For a small three-phase servo motor we need the iron that carries the coils, 1,000 a year.

The rotor has six poles, is 24.6 mm across its bandage and has magnets 75 mm long. It turns at up to 3,000 rpm, so the field in the iron changes at 150 Hz. The motor body has a 50 mm bore with a 48 mm shoulder at its end. The core has to stay put there at up to 0.7 N m and pass its heat to the body.

The winding is fixed: nine coils, each round its own tooth, 55 turns of 0.56 mm wire, laid by a needle. The needle needs a way in from the bore, and copper should fill less than 40% of the room, or it cannot pass. Allow for 0.2 mm of insulation on the iron.

A field that changes at 150 Hz would heat solid iron, so the core is a stack of thin insulated sheets. At 0.35 mm, 75 mm takes about 214 sheets, or 214,000 a year, which pays for a stamping die that also interlocks them. M270-35A is a low-loss grade.

The bore of 25.4 mm leaves a 0.4 mm gap round the rotor. Nine teeth, 4.2 mm wide, stand in a yoke 2.3 mm thick. Each tooth's flux splits two ways, so the yoke needs only about half the tooth's width.

Each slot has about 76 mm² and holds 110 wires, 27 mm² of copper: 35%, and a little more once insulated. A 2 mm mouth lets the needle in, between tooth tips 1 mm thick.

The outside is ground to 50.08 mm, so that the core is shrunk and bonded into the body. That holds it and gives close contact for the heat. Epoxy, 0.2 mm thick, insulates the slots, their edges and both end faces, since each coil crosses its tooth there. The bore, the outside and the rim that meets the body's shoulder stay bare, or the epoxy would narrow the rotor's gap, spoil the shrink fit and hold the core off its seat.

CAD program (FreeCAD, mm):

```python
"""Stator core."""

import FreeCAD as App
import Part
from FreeCAD import Vector

SHRINK = 0.08
STATOR_D = 50
STATOR_BORE = 25.4
STACK_L = 75
SLOTS = 9
YOKE_D = 45.4
TIPS_D = 27.4
TOOTH_W = 4.2
SLOT_GAP = 2

Z = Vector(0, 0, 1)


def polar(shape, start=0):
    return [shape.rotated(Vector(), Z, start + i * 360 / SLOTS) for i in range(SLOTS)]


def stator_slots():
    ring = Part.makeCylinder(YOKE_D / 2, STACK_L).cut(
        Part.makeCylinder(TIPS_D / 2, STACK_L)
    )
    tooth = Part.makeBox(STATOR_D / 2, TOOTH_W, STACK_L, Vector(0, -TOOTH_W / 2, 0))
    return ring.cut(polar(tooth))


outside = STATOR_D + SHRINK

# the seam of the bore lies in a slot gap, so that no tooth tip is split
bore = Part.makeCylinder(STATOR_BORE / 2, STACK_L).rotated(Vector(), Z, 180 / SLOTS)

gap_l = 2 * (TIPS_D - STATOR_BORE)
gap = Part.makeBox(
    gap_l, SLOT_GAP, STACK_L, Vector(TIPS_D / 2 - gap_l / 2, -SLOT_GAP / 2, 0)
)

core = Part.makeCylinder(outside / 2, STACK_L).cut(bore)
core = core.cut(stator_slots())
core = core.cut(polar(gap, 180 / SLOTS))

result = core.removeSplitter()
Part.show(result)
```
